- Level plate in a moving carriage. It holds one reach drive, guides one lifting fork's posts and forms the floor of the housing above.
- Datum: carriage centre; x toward the pallet, y toward the vehicle's rear.
- Welds to the carriage's front plate (back face x = 107) and to a side cheek at y = 371 to 383.
- Cable chain's tunnel: its 4 mm wall stands on top at y = 132 to 136, along x, and is welded there.
- Fork posts: two flanged bushes, 32 outside, 8 long under the flange, at x = 75, y = 223 and 327.
- Reach gearbox: on top at x = 10, y = 375; pilot 40, four M5 on a 52 circle.
- Pinion guard: below, two M4 at x = -10 and 30, y = 337.
- The fork's lift motor, 80 square, rises through at x = -20, y = 275, with plugs toward +x.
- Sensor leads: 51 × 25 grommet at x = 3, y = 185.
- The housing is 226 deep and ends at y = 440.
- Pinion force: 3.2 kN along x, 1.2 kN across.
- 40 a year.

The bushes and the gearbox settle the thickness. An 8 mm S355 plate takes the bushes' full length, and an M5 × 16 screw from below still gets 8 mm into the gearbox. The outline and openings are laser cut. The bush seats are reamed only after welding, since both posts must slide freely.

The motor's opening is 108 × 92, which leaves room for the fork to float and pitch. A narrower arm, 56 wide, runs from it toward +x for the plugs. It passes between the two bushes and leaves 8 mm of plate beside each.

The outer end runs on to y = 444, 4 past the housing, with 30 mm corner radii. It makes a rim round the housing's foot, on which the sheet stands and is welded.

The model, in FreeCAD:

```python
"""Rear shelf."""

import math
import FreeCAD as App
import Part
from FreeCAD import Vector

SKIN_T = 2
WALL_T = 6
SHELF_T = 8
CLEAR = {3: 3.4, 4: 4.5, 5: 5.5, 6: 6.6, 8: 9, 10: 11, 12: 13}
LEAD_IN = 0.5  # chamfer at the mouth of a fit
GROMMET_SLOT = (51, 25)
SLOT_OUT = 420
SEAT_T = 10
SEAT_LIP = 3
SEAT_Y = SLOT_OUT - SEAT_T + SEAT_LIP
BLOCK_X = (-30.5, 50.5)
GUIDE_H = 33
MODULE = 2
PINION_TEETH = 20
RACK_SIDE = 20
PINION_R = MODULE * PINION_TEETH / 2
PINION_X, PINION_Y = sum(BLOCK_X) / 2, SEAT_Y - RACK_SIDE + MODULE - PINION_R
REDUCER_PCD = 52
REDUCER_PILOT = 40
GUARD_SCREWS = [(-20, 38), (20, 38)]
HOUSING_X = 115
HOUSING_Y = 440
HOUSING_R = 30
SIDE_X = HOUSING_X - SKIN_T
FACE_X = SIDE_X - WALL_T
SHELF_Y = 128
PACKING_T = 1  # packing between the side cheek and the blocks of its linear guide
CHEEK_Y = SEAT_Y - GUIDE_H - PACKING_T
LEAD_SLOT = (3, 185)
PANEL_Y = 385
PLINTH = 4  # the shelves stand out as a rim round the foot of the housing's ends
FORK_Y = 275
ROOT_X = (-75, -3)
POST_X = -40
POST_Y = 52
POST_BUSH = (32, SHELF_T)
ELBOW_X = 60


def ring(pcd, count, start=45):
    return [(pcd / 2 * math.cos(a), pcd / 2 * math.sin(a)) for a in (math.radians(start + 360 * k / count) for k in range(count))]


def holes(shape, points, d, depth):
    """Holes down from points on the top face."""
    for x, y in points:
        shape = shape.cut(Part.makeCylinder(d / 2, depth, Vector(x, y, SHELF_T / 2 - depth)))
    return shape


def bores(shape, points, d, depth):
    """Reamed or bored holes, with a lead-in."""
    shape = holes(shape, points, d, depth)
    for x, y in points:
        shape = shape.cut(Part.makeCone(d / 2, d / 2 + LEAD_IN, LEAD_IN, Vector(x, y, SHELF_T / 2 - LEAD_IN)))
    return shape


def post_places():
    return [(HOUSING_X + POST_X, FORK_Y + s * POST_Y) for s in (-1, 1)]


def rounded_block(x, y, length, width, r):
    """A block through the shelf, centred on x, y, with its upright edges rounded."""
    block = Part.makeBox(length, width, SHELF_T, Vector(x - length / 2, y - width / 2, -SHELF_T / 2))
    upright = [e for e in block.Edges if e.BoundBox.ZLength > SHELF_T / 2]
    return block.makeFillet(r, upright)


def slot_block(x, y, length, width):
    """A round-ended slot through the shelf, centred on x, y."""
    r = width / 2
    c = length / 2 - r
    z = -SHELF_T / 2
    a, b = Vector(x - c, y - r, z), Vector(x + c, y - r, z)
    d, e = Vector(x + c, y + r, z), Vector(x - c, y + r, z)
    outline = Part.Wire([
        Part.LineSegment(a, b).toShape(),
        Part.Arc(b, Vector(x + c + r, y, z), d).toShape(),
        Part.LineSegment(d, e).toShape(),
        Part.Arc(e, Vector(x - c - r, y, z), a).toShape(),
    ])
    return Part.Face(outline).extrude(Vector(0, 0, SHELF_T))


def upper_shelf():
    rim = [(SIDE_X, PANEL_Y + 2), (HOUSING_X, PANEL_Y + 2), (HOUSING_X, HOUSING_Y + PLINTH)]
    plan = [(-SIDE_X, SHELF_Y), (FACE_X, SHELF_Y), (FACE_X, CHEEK_Y), (SIDE_X, CHEEK_Y), *rim, *((-x, y) for x, y in reversed(rim))]
    outline = Part.makePolygon([Vector(x, y, -SHELF_T / 2) for x, y in plan + plan[:1]])
    shelf = Part.Face(outline).extrude(Vector(0, 0, SHELF_T))
    corners = [e for e in shelf.Edges if e.BoundBox.ZLength > SHELF_T / 2 and abs(e.CenterOfMass.y - HOUSING_Y - PLINTH) < 0.01]
    shelf = shelf.makeFillet(HOUSING_R, corners)

    motor_x = HOUSING_X + ROOT_X[0] - ELBOW_X + 8
    shelf = shelf.cut(rounded_block(motor_x, FORK_Y, 108, 92, 8))  # the lift motor rises through this
    shelf = shelf.cut(rounded_block(motor_x + 56, FORK_Y, 110, 56, 8))  # and its plugs
    return shelf.cut(slot_block(*LEAD_SLOT, *GROMMET_SLOT))  # sensor leads


p = upper_shelf()
p = bores(p, post_places(), POST_BUSH[0], SHELF_T)
p = holes(p, [(PINION_X, PINION_Y)], REDUCER_PILOT + 0.3, SHELF_T)
p = holes(p, [(PINION_X + x, PINION_Y + y) for x, y in ring(REDUCER_PCD, 4)], CLEAR[5], SHELF_T)
p = holes(p, [(PINION_X + x, PINION_Y - y) for x, y in GUARD_SCREWS], 4, SHELF_T)

result = p.removeSplitter()
Part.show(result)
```
